A mower's belt clutch is worked by a wire whose sheath ends on a 10 mm rod, and the rod slides 27 mm along a steel deck with its axis 22.6 mm above the deck's top face. Two identical guides on the deck, 30 mm apart along the rod, must keep it straight, and a compression spring of 19.8 mm outside diameter round the rod pushes on the face of one of them with 580 N. Dust and wet clippings reach the place, and 400 guides are needed a year.

The guide has to hold a sliding rod and also be the wall that a spring pushes against. A flat upright of 6 mm S235 does both, laser-cut and welded to the deck on its lower edge.

The hole is 10.5 mm, so the rod keeps 0.5 mm of play and still slides when dirty. The plate is 24 mm wide and rises 12 mm above the hole's centre. That leaves 6.75 mm of metal beside and above the hole, and the 19.8 mm spring seats fully on the face. The top corners are rounded to 8 mm, which stays outside the spring.

The spring bends the plate at its foot: 580 N × 22.6 mm over 24 × 6² / 6 = 144 mm³ gives 91 MPa, well under the 235 MPa yield. Both guides are the same piece, although only one carries the spring.

The model, in CadQuery:

```python
"""Cable stop."""

import math
import cadquery as cq

DECK_Z = 278
CLUTCH_PIVOT = (930, 355)
PULL_CRANK = (60, 245)
CABLE_STOP_T = 6
SHEATH_ROD_D = 10


def polar(centre, r, angle):
    return centre[0] + r * math.cos(math.radians(angle)), centre[1] + r * math.sin(math.radians(angle))


PULL_PIN = polar(CLUTCH_PIVOT, *PULL_CRANK)


def make_cable_stop():
    h = PULL_PIN[1] - DECK_Z
    return (
        cq.Workplane("XY")
        .box(CABLE_STOP_T, 24, h + 12, centered=(False, True, False))
        .edges("|X").edges(">Z")
        .fillet(8)
        .faces(">X")
        .workplane(origin=(0, 0, h))
        .hole(SHEATH_ROD_D + 0.5)
    )


result = make_cable_stop()
```
